Design the bed that carries a servo press's table, which stands on a bolster 390 mm wide, 280 mm deep and 35 mm thick; the bolster's underside lies 750 mm from the floor and must be square to the ram. The bed joins two side plates of a welded steel C-frame, 364.6 mm apart with upper edges at 748 mm, and reaches from 140 mm ahead of the ram axis to a throat plate 150 mm behind it, with cables crossing below at 680 mm. From that axis, four M12 screws come down 150 mm to the sides and 105 mm to front and rear, reaching 23 mm below the bolster, and two 10 mm dowels 150 mm to either side must stand 52 mm proud; the ram presses on the middle with 9.8 kN, peaking at 20 kN, in each of 150 presses a year.

What matters here is a flat face, square to the ram, that bends little. The plate is flame-cut from S235, welded in, and faced only after the frame has been stress-relieved, so welding distortion is machined away. Its top stands 2 mm above the side plates, so the cutter clears them and the bolster rests on the machined face alone.

It is 36 mm thick. Taken as a beam resting on the side plates, without help from bolster or table, it sees 20,000 x 364.6 / 4 / (290 x 36² / 6) = 29 MPa at the peak. At 9.8 kN it bends about 0.04 mm; at half the thickness that would be eight times as much.

The M12 threads run right through. The dowel holes are blind and 18 mm deep, so a 70 mm dowel driven to the floor stands 52 mm proud.

The part in build123d (millimetres):

```python
"""Bed plate. The origin lies on the ram's axis in the machined top face, 750 mm above the floor; the front is toward -y."""

from build123d import *

SIDES = (-1, 1)
UP = Rot(0, 0, 0)
frame_w = 390
frame_front = 60
side_t = 12.7
inner_w = frame_w - 2 * side_t
throat, axis_y = 150, 200
throat_y = axis_y + throat
bed_t = 36
table_screws = [(sx * 150, sy * 105) for sx in SIDES for sy in SIDES]
table_dowels = [(s * 150, 0) for s in SIDES]
dowel_d = 10
dowel_depth = 18


def disc(d, z0, z1, places=(UP,), mode=Mode.ADD):
    with Locations(*[p * Pos(0, 0, (z0 + z1) / 2) for p in places]):
        Cylinder(d / 2, z1 - z0, mode=mode)


def slab(w, h, z0, z1, r=0, places=(UP,), mode=Mode.ADD):
    with BuildSketch(*[Plane(p).offset(z0) for p in places]) as shape:
        RectangleRounded(w, h, r) if r else Rectangle(w, h)
    extrude(shape.sketch, z1 - z0, mode=mode)


def drill(places, d, depth):
    """Holes from each place, against its z."""
    disc(d, -depth, 0, places, Mode.SUBTRACT)


def spots(place, points):
    return [place * Pos(*p) for p in points]


with BuildPart() as part:
    slab(inner_w, throat_y - frame_front, -bed_t, 0, places=[Pos(0, (throat_y + frame_front) / 2 - axis_y)])
    drill(spots(UP, table_screws), 12, bed_t)
    drill(spots(UP, table_dowels), dowel_d, dowel_depth)

result = part.part
```
